This gear carries a toy's drive over the battery bay to the gear on the left wheel.

- Datum: the gearbox's middle plane, x toward the left wall.
- Shaft: steel, 2 mm, standing still. Its 2.6 mm shoulder ends at x = 13.3.
- A thrust boss, 3.6 mm across, ends at x = 19.0. The wall is at x = 19.3, and no teeth may rub on it.
- Wheel gear: 36 teeth, x = 16.7 to 18.9, 20.5 mm away.
- Drivers, one at a time: 20 teeth at 16.5 mm or 16 teeth at 15.5 mm. Both cover x = 16.7 to 18.9.
- All teeth module 0.5, 20 degrees, no shift.
- 217 rpm, always in the same direction. Stalled, 7.2 N on a tooth.
- Greased and enclosed.
- Needed: 100,000 a year.

All three centre distances point to 46 teeth, which makes the gear 24 mm across. The teeth are 2.2 mm wide to match the wheel gear.

A disc this large on a 2 mm shaft wobbles. With a 2.1 mm bore only 2.2 mm long, the rim could move 12 x 0.1/2.2 = 0.55 mm and rub on the wall, 0.4 mm away. So the hub is 5.5 mm long, which brings the wobble down to about 0.2 mm. The same hub fills the space between shoulder and thrust boss, with 0.1 mm free at each end, so no clip is needed.

Moulded acetal slides on the steel shaft with a little grease. Between hub and rim the disc is thinned to 1.2 mm, which saves material and cooling time. The gate sits in a well 0.3 mm deep at 2.8 mm radius, outside the boss, so its nib touches nothing.

The model, in build123d:

```python
"""Left lay gear. z = 0 is the face toward the left wall, at the brief's x = 18.9; z runs from there toward the middle plane."""

import math
from functools import cache
from build123d import *

THIN = 1.2
RIB_DRAFT = 0.5
SKIN_DRAFT = 2
LEAD_IN = 0.3
MODULE, PRESSURE, THINNING = 0.5, 20, 0.07
MOTOR_PINION = 8
PINION = 10
SWING = 16
LAY = 46
IDLER = 20
FINAL = 36
SHIFT = {MOTOR_PINION: 0.5, PINION: 0.3}
ADDENDUM = {MOTOR_PINION: 1.3, PINION: 1.2, SWING: 1.1, IDLER: 1.1}
RUN_D = 2.1
GEAR_HUB_D = 4.2
GEAR_W = 2.2
LAY_HUB_L = 5.5
GATE_ROOM, GATE_WELL_D, GEAR_GATE_R = 0.6, 1.6, 2.8  # the nib of a pin gate lies in a well, off the thrust face and so far from the wall


def involute(angle):
    return math.tan(angle) - angle


def polar(start, length, angle):
    return start[0] + length * math.cos(math.radians(angle)), start[1] + length * math.sin(math.radians(angle))


THRUST_H = 0.3


def slope(angle):
    return math.tan(math.radians(angle))


def post(x, y, d, z0, z1, draft=RIB_DRAFT, on=Plane.XY):
    """A boss, or the pin that cores a hole: d across at z0 and narrowing toward z1."""
    seat = Plane(on.from_local_coords((x, y, z0)), on.x_dir, on.z_dir * (z1 - z0))
    if not draft:
        return Solid.make_cylinder(d / 2, abs(z1 - z0), seat)
    return Solid.make_cone(d / 2, d / 2 - abs(z1 - z0) * slope(draft), abs(z1 - z0), seat)


def flank(teeth, shift, addendum):
    """Radius and half the tooth's angle, from the root to the tip."""
    pitch, alpha = MODULE * teeth / 2, math.radians(PRESSURE)
    base, root, tip = pitch * math.cos(alpha), pitch - MODULE * (1.25 - shift), pitch + MODULE * addendum
    half = (MODULE * (math.pi / 2 + 2 * shift * math.tan(alpha)) - THINNING) / (2 * pitch) + involute(alpha)
    start = max(base, root + 0.1)
    curve = [(r, half - involute(math.acos(base / r))) for r in (start + (tip - start) * t for t in (0, 0.2, 0.55, 1))]
    return [(root, curve[0][1]), *curve]


def toothed(teeth, profile):
    """A wheel's outline, its first tooth on +x."""
    spot = lambda k, way, r, half: polar((0, 0), r, 360 * k / teeth + way * math.degrees(half))
    edges = []
    for k in range(teeth):
        up, down = [spot(k, -1, *p) for p in profile], [spot(k, 1, *p) for p in reversed(profile)]
        edges += [Edge.make_line(*up[:2]), Edge.make_spline(up[1:]), Edge.make_line(up[-1], down[0]), Edge.make_spline(down[:-1]), Edge.make_line(*down[-2:])]
        edges.append(Edge.make_line(down[-1], spot(k + 1, -1, *profile[0])))
    return Face(Wire(edges))


@cache
def spur(teeth):
    return toothed(teeth, flank(teeth, SHIFT.get(teeth, 0), ADDENDUM.get(teeth, 1)))


def bore(d, length):
    """A through hole with a lead-in at each end."""
    return [post(0, 0, d, 0, length, 0), *(post(0, 0, d + LEAD_IN, z, z + way * LEAD_IN, 45) for z, way in ((0, 1), (length, -1)))]


def gear_gate():
    """Where the gate of a gear that bears on a thrust boss lies, as (x, z)."""
    return GEAR_GATE_R, GATE_ROOM - THRUST_H


def gate_well(x, z):
    return post(x, 0, GATE_WELL_D, 0, z, SKIN_DRAFT)


teeth = LAY
width = GEAR_W
length = LAY_HUB_L
bore_d = RUN_D

with BuildPart() as gear:
    extrude(spur(teeth), width, (0, 0, 1))
    if length > width:
        add(post(0, 0, GEAR_HUB_D + 0.2, width, length))
    if teeth >= FINAL:
        with BuildSketch(Plane.XY.offset(width)):
            Circle(MODULE * teeth / 2 - 2)
            Circle(GEAR_HUB_D / 2 + 0.6, mode=Mode.SUBTRACT)
        extrude(amount=THIN - width, mode=Mode.SUBTRACT)
    if teeth >= IDLER:
        add(gate_well(*gear_gate()), mode=Mode.SUBTRACT)
    add(bore(bore_d, length), mode=Mode.SUBTRACT)

result = gear.part
```
